A mower's control board lives in a box made from a steel channel of 1.5 mm sheet. Both ends of the channel are open and need closing: 600 pieces a year.

Heights are from the channel's inside floor.

- Inside width 73 mm, with 1.5 mm radii where floor and walls meet.
- A flat rim lies across the top, its underside at 60.6 mm.
- All leads on that side leave through one M32 cable gland. Its lock nut is inside, 41 mm across flats and 7 mm thick; its sealing ring is outside, 36 mm in diameter.
- The circuit board's top is at 8.1 mm, and the board begins 14 mm in from the channel's end.

The box must keep out rain and wash water. Leads get tugged now and then.

To keep water out, the end is seam-welded all round, so it should match the channel: 1.5 mm DC01, laser-cut, flat.

It measures 73 × 60.6 mm and sits inside the channel, flush with its end. The two lower corners have a 1.5 mm radius to follow the channel's folds, which leaves no gap for the weld to bridge. The upper corners are square, because they meet the rim.

The gland's hole is 32.2 mm in diameter, centred 32.5 mm above the floor. The lock nut measures about 47 mm over its corners. At that height it clears the rim by 4 mm and the floor by 9 mm whichever way it stops, and leaves a flat face all round for the sealing ring. The piece is symmetrical, so it fits either end.

The part in CadQuery (millimetres):

```python
"""Box end."""

import cadquery as cq

INNER_Y = 330
PLATE_T = 4
OUTER_Y = INNER_Y + PLATE_T
RAIL = ((-100, 350), (60, 350), (1085, 197))  # top of the side plates
TAIL_X, TAIL_TOP = (980, RAIL[2][0]), 190
TUBE_D = 22
FOOT = (60, 66, 8)
FOOT_Y = 308
FOOT_X = TAIL_X[1] - FOOT[0] / 2
HOOP = ((-150, OUTER_Y + TUBE_D / 2, 203), (-150, OUTER_Y + TUBE_D / 2, 352), (110, 288, 612), (575, 288, 612), (952, 268, 501), (FOOT_X, FOOT_Y, TAIL_TOP + FOOT[2] / 2))
HANGER_T = 3
HANGER_Y = HOOP[2][1] - TUBE_D / 2 - HANGER_T
BOX_T, BOX_PAD, LID_TAB = 1.5, (80, 22, 8), (50, 30, 6)
BOX_Y = (BOX_PAD[2] - HANGER_Y, -190)
RIM_T = 6
LID_WASHER = (6.4, 12, 1.4)
LID_Z = HOOP[3][2] - TUBE_D / 2 - LID_TAB[2] - BOX_T
BOX_Z = (524, LID_Z - LID_WASHER[2] - RIM_T)
GLAND_Z = 558
GLAND_HOLE = 32.2

BOX_INSIDE = (BOX_Y[1] - BOX_Y[0] - 2 * BOX_T, BOX_Z[1] - BOX_Z[0] - BOX_T)  # width, depth


def make_box_end():
    """Its origin is the middle of the edge that stands on the floor."""
    width, high = BOX_INSIDE
    return (
        cq.Workplane("XY")
        .box(width, high, BOX_T, centered=(True, False, False))
        .edges("|Z")
        .edges("<Y")
        .fillet(BOX_T)
        .faces(">Z")
        .workplane(origin=(0, GLAND_Z - BOX_Z[0] - BOX_T, 0))
        .hole(GLAND_HOLE)
    )


result = make_box_end()
```
